- Holds a potted choke in the wet air duct behind a sealed inverter box, closes a window in the box's back, and passes the choke's heat to the air. 12,000 a year, three in each inverter.
- Datum: the window's middle, on the back's outer face. The window is 116 × 74 mm; blind M4 threads lie at ±65, ±47 mm.
- The choke goes in through the mouth. Its end plates, 75.9 mm wide and 69 mm high with corners rounded to 3 mm, stand on the floor, with their tops 4 mm below the mouth. The core is 114 mm long with its strap, and needs 2 mm of potting at each end.
- Heat: 72.5² A² × 0.0075 Ω (the winding at 100 °C) = 39 W from the winding, plus core loss.
- Air at 40 °C blows along the window's long side.
- Room: 103 mm deep; 54 mm below the datum and 57 mm above it; the next pot is 160 mm to the side.
- Rain and hosing reach the outside, but must not enter the box (IP66).

A deep cup with fins, a seal face and 12,000 a year suits die casting in A380. All fins point away from the mouth, so two die halves form the pot without slides. Without draft the groove's walls and the screw holes would drag on the die as it opens, so they have 1°; this narrows the groove by only 0.08 mm at its floor, and widens the holes from 4.5 mm under the screws' washers to 4.7 mm at the seal face.

The cavity is 122 × 80 mm at the mouth and 73 mm deep. With 1.5° of draft its floor is still 76.2 mm wide, enough for the end plates. Walls and floor are 3 mm.

Seven fins, 120 mm long and 18 mm high, run with the air and add 7 × 2 × 120 × 18 = 30,000 mm² of surface. Draft thins them from 3.2 mm at the root to 2.3 mm. Their tips lie 94 mm from the back, inside the 103 mm of room.

The flange is 141 × 104 × 5 mm. Its groove, 4 mm wide and 2.3 mm deep, squeezes a 3 mm O-ring cord by 23%. The four 4.5 mm screw holes lie outside the groove, so water that creeps along a screw is still outside the seal. Powder coat protects the wet side.

CAD program (CadQuery, mm):

```python
"""Output pot. The origin is the brief's datum; z points into the box, and y up."""

import cadquery as cq

CLEAR = {3: 3.4, 4: 4.5, 5: 5.5, 6: 6.6, 8: 8.4}  # clearance holes by thread
ROOT_R = 0.8  # inside corners of mouldings and castings
GROOVE_W = 4
GROOVE_DEEP = 2.3
CORE_DRAFT = 1  # of the groove's walls and the screw holes
(w, h), deep, fin = (122, 80), 73, 18  # the cavity at its mouth, its depth, and the fins' height
POT_WALL, POT_FLANGE, POT_R, POT_DRAFT, POT_FIN, POT_FIN_PITCH, POT_FINS = 3, 5, 8, 1.5, 3.2, 10, 7
POT_RIM, POT_SCREW, POT_SEAL = (9.5, 12), (4, 7), 5  # flange edge, screws and groove, from the mouth
DOWN = cq.Plane(origin=(0, 0, 0), xDir=(1, 0, 0), normal=(0, 0, -1))


def corners(w, h):
    return [(s * w / 2, t * h / 2) for t in (-1, 1) for s in (-1, 1)]


def roots(body):
    """The edges at which ribs and bosses rise from this body's faces square to z."""
    return [edge for face in body.faces("|Z").vals() for wire in face.innerWires() for edge in wire.Edges()]


def block(w, h, r, deep, taper=0):
    """A rounded block, w by h at z = 0, reaching toward -z."""
    outline = cq.Sketch().rect(w, h).vertices().fillet(r)
    return cq.Workplane(DOWN).placeSketch(outline).extrude(deep, taper=taper)


def band(w, h, r, t, deep, taper=0):
    """A rounded frame, t wide and w by h outside at z = 0; the taper narrows it from both sides."""
    return block(w, h, r, deep, taper).cut(block(w - 2 * t, h - 2 * t, r - t, deep, -taper))


def pot_screws(w, h):
    return corners(w + 2 * POT_SCREW[0], h + 2 * POT_SCREW[1])


def groove(w, h, r):
    return band(w + GROOVE_W, h + GROOVE_W, r + GROOVE_W / 2, GROOVE_W, GROOVE_DEEP, CORE_DRAFT)


def pot_seal(w, h):
    return w + 2 * POT_SEAL, h + 2 * POT_SEAL, POT_R + POT_SEAL


room = block(w, h, POT_R, deep, POT_DRAFT).faces("<Z").edges().fillet(1.5)

shell = block(w + 2 * POT_WALL, h + 2 * POT_WALL, POT_R + POT_WALL, deep + POT_WALL, POT_DRAFT)
flange = block(w + 2 * POT_RIM[0], h + 2 * POT_RIM[1], 5, POT_FLANGE, 2)
fins = (  # the air blows along these
    cq.Workplane(DOWN)
    .workplane(offset=deep + POT_WALL)
    .rarray(POT_FIN_PITCH, POT_FIN_PITCH, 1, POT_FINS)
    .slot2D(w - 2, POT_FIN)
    .extrude(fin, taper=POT_DRAFT)
)
shell = shell.union(flange).union(fins)
shell = shell.newObject(roots(shell)).fillet(ROOT_R)

seat = groove(*pot_seal(w, h)).faces("<Z").edges().fillet(0.6)
shell = shell.cut(room).cut(seat)

result = (
    shell.faces(">Z")
    .workplane(offset=-POT_FLANGE, origin=(0, 0, 0))  # the holes widen from here toward the mouth
    .pushPoints(pot_screws(w, h))
    .circle(CLEAR[4] / 2)
    .cutBlind(POT_FLANGE, taper=-CORE_DRAFT)
)
```
